Over a quadcopter's spinning propeller goes a removable cover that keeps a flat hand off the blades and lets air through. Taking the motor's axis and the ground as datum, it sits on a hoop with its top at z 52.9, underside at z 49.8, bore radius 42.2 (42.25 at z 52.3, then opening to 42.5 at the top) and outer radius 43.3 mm; below that hoop, posts 14.8° wide stand at 38° and every 60° from there, and between them its underside is free. Angles run anticlockwise, seen from above, from the arm that ties the hoop to the aircraft's body. From about 324° through 0° to 12° the body's wall stands close outside the hoop and shuts the openings between the posts: its radius is 43.6 mm beside the hoop's underside, 43.75 at the hoop's top and 44.25 at z 55, where it ends. The propeller reaches 35.9 mm radius and its screws z 47.7, and nothing may stand above z 80. Users take the cover off with a small screwdriver to change propellers, and 100,000 of this hand are made a year.

Air must pass, so I build a dome from bars 1.4 to 1.6 mm wide: an outer hoop, six sloping legs, a ring, three inward curves and three pairs of spokes round a small eye. The top is at about z 72. Under the crown that leaves 23 mm above the propeller's screws, so a pressing hand can flex the dome a long way before it meets anything that turns.

Twelve hooks, one on each side of every post, reach down inside the hoop and catch under it. Their barbs overlap it by 0.8 mm, more than the play and scatter of both hoops. Polypropylene lets hooks and hoop twist as they pass, again and again. The barbs are flat on top and do not let go at a pull: to take the guard off, the user presses ten of the hooks inwards from the openings beside the posts, which is slow. The other two, beside the post at 338°, are shut in by the body. Once the ten are free, the user tips the guard up on the side away from the body and draws it about 1 mm that way, and these two come out from under the hoop.

The dome lies open along the mould's pull. An opening above each barb lets the steel reach it, so there are no slides. Lugs keep the hoop whole outside these openings. Two of them pass the body by only 0.1 mm and may touch it; the guard then gives way within its play. Six small pilots centre the guard in the bore with 0.15 mm of play.

The model, in CadQuery:

```python
"""Guard A."""

import math
import cadquery as cq

SHUT_OFF = 3  # where the steel of a mould shuts on steel
CATCH_PLAY = 0.15  # between each barb and the hoop above it, for the scatter of two mouldings
ARM_ANGLE = 56
LOW_HOOP_R = 41.2
TOP_HOOP_Z, TOP_HOOP_TOP = 49.8, 52.9
HOOP_WALL = 1.1
HOOP_STEP = 1  # the hoop under the guard has a bore so much larger in radius than the outside of a second hoop at the posts' feet
TOP_HOOP_BORE_R = LOW_HOOP_R + HOOP_STEP
TOP_HOOP_R = TOP_HOOP_BORE_R + HOOP_WALL
POST_ANGLES = [38 + 60 * k for k in range(6)]
POST_HALF_ANGLE = 7.4
GUARD_R, GUARD_BORE_R, GUARD_HOOP_TOP = TOP_HOOP_R + 0.2, TOP_HOOP_BORE_R - 0.1, 54.4
GUARD_RING_R, GUARD_RING_TOP, GUARD_TOP = 28.2, 71.2, 72.2
GUARD_BAR, GUARD_EYE_R, GUARD_SPOKE_Y, GUARD_NODE_D = 1.4, 7.8, 4, 2.6
GUARD_CROWN_H, GUARD_RING_H = 1.7, 1.6  # depth of the bars
SCALLOP_ANGLE, SCALLOP_HALF_ANGLE, SCALLOP_R = 45 - ARM_ANGLE, 27, 16.8
LEG_HALF_ANGLE, LEG_WIDTH = 30, 1.6
HOOK_R, HOOK_T, HOOK_Z = 40.7, 0.9, 47.8
HOOK_BARB = 0.8  # deeper than the guard's play and the scatter of both hoops; the guard's hoop twists to let it pass
LUG_R = GUARD_R + 0.15  # keeps the hoop whole outside the opening over each barb
HOOK_FROM, HOOK_ANGLE, HOOK_CHEEK_ANGLE = POST_HALF_ANGLE + 0.3, 2.4, 1.5


def polar(r, angle):
    return r * math.cos(math.radians(angle)), r * math.sin(math.radians(angle))


def turned(profile, sweep=360):
    """An outline of (r, z) revolved about Z."""
    return cq.Workplane("XZ").polyline(profile).close().revolve(sweep, (0, 0, 0), (0, 1, 0))


def tapered(x0, x1, y0, y1, levels):
    """A block through levels of (z, how much larger it is on each side)."""
    wires = [
        cq.Wire.makePolygon(
            [cq.Vector(x0 - g, y0 - g, z), cq.Vector(x1 + g, y0 - g, z), cq.Vector(x1 + g, y1 + g, z), cq.Vector(x0 - g, y1 + g, z)],
            close=True,
        )
        for z, g in levels
    ]
    return cq.Workplane(obj=cq.Solid.makeLoft(wires, True))


def spun(body, angles):
    """Copies of a body turned about Z."""
    return cq.Workplane().newObject(
        [shape.rotate(cq.Vector(0, 0, 0), cq.Vector(0, 0, 1), angle) for angle in angles for shape in body.vals()]
    )


def bar_ring(r, width_out=GUARD_BAR / 2, width_in=GUARD_BAR / 2):
    """A round bar of the web, as tall as the guard."""
    return cq.Workplane().circle(r + width_out).circle(r - width_in).extrude(GUARD_TOP + 1)


GUARD_UNDERSIDE = [(0, GUARD_TOP - GUARD_CROWN_H), (GUARD_RING_R - 0.6, GUARD_RING_TOP - GUARD_RING_H), (GUARD_BORE_R, TOP_HOOP_TOP + 0.7)]
HOOK_ANGLES = [a + s * (HOOK_FROM + HOOK_ANGLE / 2) for a in POST_ANGLES for s in (-1, 1)]
HOOK_HALF = math.radians(HOOK_ANGLE / 2) * HOOK_R
HOOK_TIP_R, HOOK_CATCH_Z = TOP_HOOP_BORE_R + HOOK_BARB, TOP_HOOP_Z - CATCH_PLAY
HOOK_LEAN = (TOP_HOOP_TOP - HOOK_CATCH_Z) * math.tan(math.radians(SHUT_OFF))


def hook_windows():
    """The opening over each barb, through which the mould forms it."""
    opening = tapered(HOOK_R + HOOK_T, HOOK_TIP_R, -HOOK_HALF, HOOK_HALF, [(HOOK_CATCH_Z, 0), (TOP_HOOP_TOP, HOOK_LEAN), (GUARD_HOOP_TOP + 2, HOOK_LEAN + 0.05)])
    return spun(opening, HOOK_ANGLES)


def make_web():
    """The pattern of bars, seen from above, and the legs down to the hoop."""
    node_x, node_y = polar(GUARD_RING_R, SCALLOP_HALF_ANGLE)
    scallop_radius = ((node_x - SCALLOP_R) ** 2 + node_y ** 2) / (2 * (node_x - SCALLOP_R))
    leg_top = cq.Vector(node_x, node_y, GUARD_RING_TOP - GUARD_BAR / 2)
    leg_way = cq.Vector(*polar(GUARD_R - 0.8, LEG_HALF_ANGLE), GUARD_HOOP_TOP - GUARD_BAR / 2) - leg_top
    leg_plane = cq.Plane(leg_top, xDir=(-leg_way.y, leg_way.x, 0), normal=(leg_way.x, leg_way.y, 0))
    leg_outline = (
        cq.Workplane(leg_plane)
        .polyline([(LEG_WIDTH / 2 + 0.1, -3), (LEG_WIDTH / 2 - 0.1, 3), (-LEG_WIDTH / 2 + 0.1, 3), (-LEG_WIDTH / 2 - 0.1, -3)])
        .close()
    )
    leg = cq.Workplane(obj=cq.Solid.extrudeLinear(leg_outline.val(), [], leg_way))

    spoke_from = math.sqrt(GUARD_EYE_R ** 2 - GUARD_SPOKE_Y ** 2)
    spoke_to = SCALLOP_R + scallop_radius - math.sqrt(scallop_radius ** 2 - GUARD_SPOKE_Y ** 2)
    spokes = (
        cq.Workplane()
        .pushPoints([((spoke_from + spoke_to) / 2, s * GUARD_SPOKE_Y) for s in (-1, 1)])
        .rect(spoke_to - spoke_from, GUARD_BAR)
        .extrude(GUARD_TOP + 1)
    )
    third = (
        bar_ring(scallop_radius)
        .translate((SCALLOP_R + scallop_radius, 0, 0))
        .intersect(cq.Workplane().circle(GUARD_RING_R).extrude(GUARD_TOP + 1))
        .union(spokes)
    )
    nodes = (
        cq.Workplane()
        .pushPoints([polar(GUARD_RING_R, SCALLOP_ANGLE + 120 * k + s * SCALLOP_HALF_ANGLE) for k in range(3) for s in (-1, 1)])
        .circle(GUARD_NODE_D / 2)
        .extrude(GUARD_TOP + 1)
    )
    thirds = [SCALLOP_ANGLE + 120 * k for k in range(3)]
    return (
        bar_ring(GUARD_R, 1, GUARD_R - GUARD_BORE_R - 0.2)
        .union(bar_ring(GUARD_RING_R))
        .union(bar_ring(GUARD_EYE_R))
        .union(spun(third, thirds))
        .union(nodes)
        .union(spun(leg, thirds))
        .union(spun(leg.mirror("XZ"), thirds))
    )


def make_guard_a():
    hoop = [(GUARD_BORE_R, TOP_HOOP_TOP), (GUARD_R, TOP_HOOP_TOP), (GUARD_R - 0.05, GUARD_HOOP_TOP - 0.4), (GUARD_R - 0.45, GUARD_HOOP_TOP), (GUARD_BORE_R, GUARD_HOOP_TOP)]
    lug = [(HOOK_R - 0.5, TOP_HOOP_TOP), (LUG_R, TOP_HOOP_TOP), (LUG_R - 0.03, GUARD_HOOP_TOP), (HOOK_R - 0.45, GUARD_HOOP_TOP)]
    hook = [(HOOK_R - HOOK_LEAN - 0.1, TOP_HOOP_TOP), (HOOK_R + 0.08, HOOK_Z), (HOOK_R + HOOK_T, HOOK_Z), (HOOK_TIP_R, HOOK_CATCH_Z - 0.4), (HOOK_TIP_R, HOOK_CATCH_Z),
            (HOOK_R + HOOK_T, HOOK_CATCH_Z), (HOOK_R + HOOK_T + 0.2, TOP_HOOP_TOP)]
    hook_draft = (TOP_HOOP_TOP - HOOK_Z) * math.tan(math.radians(0.7))
    drafted_hook = (
        cq.Workplane("XZ")
        .polyline(hook)
        .close()
        .extrude(2 * HOOK_HALF, both=True)
        .intersect(tapered(HOOK_R - 1, GUARD_R, -HOOK_HALF, HOOK_HALF, [(HOOK_Z, -hook_draft), (TOP_HOOP_TOP, 0)]))
    )
    pilot = [(GUARD_BORE_R - 0.9, TOP_HOOP_TOP + 1.8), (GUARD_BORE_R - 0.85, TOP_HOOP_TOP - 1.2), (GUARD_BORE_R - 0.3, TOP_HOOP_TOP - 1.2), (GUARD_BORE_R, TOP_HOOP_TOP - 0.7), (GUARD_BORE_R, TOP_HOOP_TOP + 1.8)]
    crown = [*GUARD_UNDERSIDE, (GUARD_R - 0.6, TOP_HOOP_TOP + 0.7), (GUARD_R - 0.6, GUARD_HOOP_TOP), (GUARD_RING_R + 0.3, GUARD_RING_TOP), (0, GUARD_TOP)]
    return (
        turned(crown)
        .intersect(make_web())
        .union(turned(hoop))
        .union(spun(turned(lug, HOOK_ANGLE + 2 * HOOK_CHEEK_ANGLE), [a - HOOK_ANGLE / 2 - HOOK_CHEEK_ANGLE for a in HOOK_ANGLES]))
        .union(spun(drafted_hook, HOOK_ANGLES))  # they catch under the hoop that the guard sits on, on both sides of each post
        .cut(hook_windows())
        .union(spun(turned(pilot, 1.6), [SCALLOP_ANGLE + LEG_HALF_ANGLE + 60 * k - 0.8 for k in range(6)]))  # centre it in that hoop's bore
    )


result = make_guard_a()
```
